- Screw-in throttle that sets how fast trapped air leaves the end of an air cylinder. Two per cylinder, 600 a year.
- It lives in a stepped hole; depths from the cover's side face: retaining ring from 1.6 to 2.6 (14 mm bore); plain 12.7 mm bore from 4.5 to 15; 3/8-24 UNF thread to 30.5; 8.5 mm drilling to 38; sharp seat 5.56 mm across at 38.5.
- Air enters the drilling at 34.5 through a 6 mm cross hole.
- Three turns from shut to fully open, where the ring must stop it. Flow should change over the whole range.
- Set by screwdriver, and it must stay where it is put.
- Up to 17.2 bar behind it, no leak to the outside; moist air.

Three turns of a 24 thread are 3.18 mm, and that fixes the length. Fully open, the head touches the ring at 2.6; shut, the cone meets its seat at 38.5. The needle comes out 36.1 mm long.

The cone is 50° and runs down to a 2.4 mm tip. At three turns the tip is still 0.2 mm inside the seat, so every part of a turn meters. The 6.35 mm stem leaves a gap of 1.1 mm in the drilling for the incoming air.

An O-ring in the 12.6 mm head seals the plain bore at every setting, and its friction holds the adjustment. Air pushes outward with 127 mm² × 1.72 MPa = 218 N, taken by about 10 mm of engaged thread or more.

Stainless 303 cuts freely and does not rust. Cone, thread and groove are turned in one chucking so that the cone seats true. A 1.5 mm slot, 2 mm deep, takes the screwdriver.

The part in build123d (millimetres):

```python
"""Cushion needle. z runs from the head's slotted face, at 0, to the tip.

That face lies 2.6 (open) to 5.8 (shut) below the cover's side face, from which needle_ring_at, needle_drill_depth and seat_depth count.
"""

from math import radians, tan
from build123d import *

inch = 25.4
edge_break = 0.5
drill_point = 140
cord_depth, cord_width = 1.4, 2.4
needle_bore = inch / 2
needle_thread, needle_pitch = 3 / 8 * inch, inch / 24
needle_drill = 8.5
needle_drill_depth = 38
seat_d = 7 / 32 * inch
needle_ring_t = 1
needle_ring_at = 1.6
needle_turns = 3
needle_head_d, needle_head_length = needle_bore - 0.1, 8
needle_groove_d, needle_groove_at = needle_bore - 2 * cord_depth, 4
needle_neck_d, needle_neck_length, needle_thread_length = 8, 2.2, 13
needle_stem_d, needle_tip_d, needle_angle = inch / 4, 2.4, 25
slot_w, slot_depth = 1.5, 2
needle_out = needle_ring_at + needle_ring_t
seat_depth = needle_drill_depth + (needle_drill - seat_d) / 2 / tan(radians(drill_point / 2))
needle_seat_at = seat_depth - needle_out - needle_turns * needle_pitch
needle_cone_at = needle_seat_at - (needle_stem_d - seat_d) / 2 / tan(radians(needle_angle))
needle_length = needle_seat_at + (seat_d - needle_tip_d) / 2 / tan(radians(needle_angle))
UP = (Align.CENTER, Align.CENTER, Align.MIN)


def half_section(*corners):
    """Half of a round piece's section, from (diameter, z) corners."""
    with BuildSketch(Plane.XZ) as half:
        with BuildLine():
            Polyline(*[(d / 2, z) for d, z in corners], close=True)
        make_face()
    return half.sketch


def ring_section(inner, outer, z, width):
    return half_section((inner, z), (outer, z), (outer, z + width), (inner, z + width))


def rim(part, d, z):
    """The round edges of diameter d that lie at height z."""
    return [e for e in part.edges().filter_by(GeomType.CIRCLE) if abs(2 * e.radius - d) < 0.01 and abs(e.arc_center.Z - z) < 0.01]


thread_at = needle_head_length + needle_neck_length
stem_at = thread_at + needle_thread_length
with BuildPart() as needle:
    revolve(half_section((0, 0), (needle_head_d, 0), (needle_head_d, needle_head_length), (needle_neck_d, needle_head_length),
                         (needle_neck_d, thread_at), (needle_thread, thread_at), (needle_thread, stem_at),
                         (needle_stem_d, stem_at), (needle_stem_d, needle_cone_at), (needle_tip_d, needle_length),
                         (0, needle_length)), Axis.Z)
    revolve(ring_section(needle_groove_d, needle_bore, needle_groove_at, cord_width), Axis.Z, mode=Mode.SUBTRACT)
    chamfer(rim(needle, needle_head_d, needle_head_length), edge_break)
    chamfer(rim(needle, needle_thread, stem_at), 2 * edge_break)
    Box(needle_bore, slot_w, slot_depth, align=UP, mode=Mode.SUBTRACT)

result = needle.part
```
